Air for a two-chamber pump is switched by a spool in an upright ceramic sleeve, 21.9 mm across and 70 mm long; this housing connects it, at up to 7 bar, amid acid fumes. Heights are from the sleeve's middle: supply at 0, near chamber at -10 mm, far chamber at +10, exhausts at ±20. Near pilot air goes to the upper end, far pilot air to the lower, and both ends must vent slowly. Six O-rings on the sleeve slide in. End plugs are M27 x 1.5, 10 mm tall, with flush heads 31 x 2 mm. The pump's face lies 30 mm in front of the axis, with M5 holes 35 mm either side at -38 and +21 mm, for screws 40 mm long that enter 10 mm. On each side, 41 mm out and 15 mm behind the axis, 1/8 NPT fittings sit at +34.5 (pilot) and -12 mm (drive). Supply, 1/4 NPT, and two 1/8 NPT mufflers face the rear. Build 300 a year.

Dry air inside and fumes outside allow PP, and at 300 a year it is milled from a block, 55 x 82 x 90 mm.

The sleeve's bore is 22 mm. Ring rooms 31 mm across and 4 mm wide surround each port, so the sleeve needs no set angle. Every edge that the O-rings pass has a lead-in from 22.8 mm, or the rings would be cut on the way in.

The near side's lines run straight to their rooms. The far side's must change height, so I drill them as crossing galleries, each from an outside face, and close five mouths with 1/8 NPT stoppers. A 1 mm hole at the rear of each end room is the slow vent.

The screw heads sink 25 mm from the rear, which leaves 30 mm under the head and 10 mm of a 40 mm screw for the pump. The supply's tap drill is 11.7 mm, 0.6 mm over the standard's, so that joint depends on PTFE tape.

The part in FreeCAD (millimetres):

```python
"""Valve body."""

import FreeCAD as App
import Part
from FreeCAD import Vector
from math import radians, tan

NPT_1_8, NPT_1_4, NPT_3_8 = (10.24, 0.941), (13.61, 1.411), (17.05, 1.411)  # NPT to ASME B1.20.1, at the hand-tight plane, which is the port's face
PIPE_DRILLS = {NPT_1_8: 8.75, NPT_1_4: 11.5, NPT_3_8: 14.9}  # up to 0.4 over the standard's, which blunts the crests but leaves the flanks
END_THREAD = (27, 1.5)
REAR = -49
SIDE = 41
VALVE_X = -79
VALVE_H = 90
VALVE_REAR = -25
VALVE_CHAMFER = 1.5
VALVE_FRONT = REAR - VALVE_X
END_SINK_D = 31.3
END_HEAD_H, END_PLUG_H = 2, 10
VALVE_BORE = 22
PORT_PITCH = 10
RING_ROOM_D, RING_ROOM_W, PILOT_ROOM_Z = 31, 4, 34
RING_LEAD = (22.8, 1.6)  # a lead-in at every edge that the sleeve's O-rings pass
SLEEVE_L = VALVE_H - 2 * END_PLUG_H
SLEEVE_PORTS = [k * PORT_PITCH for k in range(-2, 3)]  # exhaust, near drive, supply, far drive, exhaust
FITTING_X, PILOT_Z, DRIVE_Z = -15, 34.5, -12
BLEED_D = 1
AIR_TAP = 8.5
SUPPLY_TAP = 10
STOPPER_TAP = 8.8
SUPPLY_DRILL = 11.7  # 0.6 over the standard's
PILOT_RISER_Y, DRIVE_CROSS_Y, DRIVE_RISER_X, DRIVE_RISER_Y, EXHAUST_ZS = 19, 27, 8, 23.5, (-22, 22)
SCREW_YZS = [(y, z) for y in (-35, 35) for z in (-38, 21)]
SCREW_HOLE = 5.5
SCREW_SINK = (9, 25)
X, Y, Z = Vector(1, 0, 0), Vector(0, 1, 0), Vector(0, 0, 1)
AIR_PORTS = [
    ((FITTING_X, -SIDE, PILOT_Z), Y, NPT_1_8, AIR_TAP, (4, SIDE)),
    ((FITTING_X, -SIDE, DRIVE_Z), Y, NPT_1_8, AIR_TAP, (5, SIDE)),
    ((FITTING_X, SIDE, PILOT_Z), -Y, NPT_1_8, AIR_TAP, (3, SIDE - PILOT_RISER_Y)),
    ((FITTING_X, SIDE, DRIVE_Z), -Y, NPT_1_8, AIR_TAP, (5, SIDE - DRIVE_CROSS_Y)),
    # Supply and exhausts
    ((VALVE_REAR, 0, 0), X, NPT_1_4, SUPPLY_TAP, None),
    *[((VALVE_REAR, 0, z), X, NPT_1_8, SUPPLY_TAP, None) for z in EXHAUST_ZS],
]
STOPPED_PORTS = [(at, way, NPT_1_8, STOPPER_TAP, gallery) for at, way, gallery in (
    ((FITTING_X, PILOT_RISER_Y, -VALVE_H / 2), Z, (7, VALVE_H / 2 + PILOT_Z + 2)),
    ((VALVE_FRONT, RING_ROOM_D / 2, 0.5 - PILOT_ROOM_Z), -X, (4, VALVE_FRONT - FITTING_X)),
    ((VALVE_FRONT, DRIVE_CROSS_Y, DRIVE_Z), -X, (4.5, VALVE_FRONT - FITTING_X)),
    ((DRIVE_RISER_X, DRIVE_RISER_Y, -VALVE_H / 2), Z, (7, VALVE_H / 2 + PORT_PITCH + 3)),
    ((DRIVE_RISER_X, SIDE, PORT_PITCH), -Y, (5, SIDE - VALVE_BORE / 2 - 1)),
)]


def rod(d, z0, z1):
    return Part.makeCylinder(d / 2, z1 - z0, Vector(0, 0, z0))


def hole(at, way, d, depth, point=True):
    """A hole from its mouth inward, with a drill's point or a flat floor."""
    at = Vector(*at)
    drill = Part.makeCylinder(d / 2, depth, at, way)
    if point:
        tip = d / 2 / tan(radians(59))
        drill = drill.fuse(Part.makeCone(d / 2, 0, tip, at + way * depth, way))
        # Keeps the seam off the edges of the holes that it crosses
        drill = drill.rotated(at, way, 45)
    return drill


def lead_in(at, way, mouth, d, depth):
    """A cone from a wider mouth down to a bore."""
    return Part.makeCone(mouth / 2, d / 2, depth, Vector(*at), way)


def core(thread):
    """The tap drill."""
    return PIPE_DRILLS.get(thread, round(thread[0] - thread[1], 1))


def lead(thread):
    """The room under a tap's tip."""
    return round(1.6 * thread[1], 1)


def tapped(at, way, thread, depth):
    return [
        hole(at, way, core(thread), depth + lead(thread), point=False),
        hole(at, way, thread[0], depth, point=False),
    ]


def bore_edges():
    """The lower edge of each land in the sleeve's bore."""
    return [2 * lead(END_THREAD) - SLEEVE_L / 2, *[z + RING_ROOM_W / 2 for z in SLEEVE_PORTS]]


body = Part.makeBox(VALVE_FRONT - VALVE_REAR, 2 * SIDE, VALVE_H, Vector(VALVE_REAR, -SIDE, -VALVE_H / 2))
rear_edges = [
    e for e in body.Edges
    if abs(e.CenterOfMass.x - VALVE_REAR) < 0.01 and abs(e.BoundBox.YLength - 2 * SIDE) < 0.01
]
body = body.makeChamfer(VALVE_CHAMFER, rear_edges)

cuts = [rod(VALVE_BORE, -VALVE_H / 2, VALVE_H / 2)]
for s in (-1, 1):
    cuts.append(hole((0, 0, s * VALVE_H / 2), Z * -s, END_SINK_D, END_HEAD_H, point=False))
    cuts += tapped((0, 0, s * VALVE_H / 2), Z * -s, END_THREAD, END_PLUG_H + lead(END_THREAD))
    for z in bore_edges():
        cuts.append(lead_in((0, 0, s * z), Z * s, RING_LEAD[0], VALVE_BORE, RING_LEAD[1]))
for z in (*SLEEVE_PORTS, -PILOT_ROOM_Z, PILOT_ROOM_Z):
    cuts.append(rod(RING_ROOM_D, z - RING_ROOM_W / 2, z + RING_ROOM_W / 2))
for at, way, thread, depth, gallery in AIR_PORTS + STOPPED_PORTS:
    cuts += tapped(at, way, thread, depth)
    if gallery:
        cuts.append(hole(at, way, *gallery))
cuts.append(hole((VALVE_REAR, 0, 0), X, SUPPLY_DRILL, SUPPLY_TAP + lead(NPT_1_4), point=False))
# Bleeds empty the idle end room, and keep the live air that seeps in through the spool far under the pilot's pressure
for z in (-PILOT_ROOM_Z, PILOT_ROOM_Z):
    cuts.append(hole((VALVE_REAR, 0, z), X, BLEED_D, SUPPLY_TAP))
for y, z in SCREW_YZS:
    cuts.append(hole((VALVE_REAR, y, z), X, SCREW_HOLE, VALVE_FRONT - VALVE_REAR))
    cuts.append(hole((VALVE_REAR, y, z), X, *SCREW_SINK, point=False))

for tool in cuts:
    body = body.cut(tool)

result = body.removeSplitter()
Part.show(result)
```
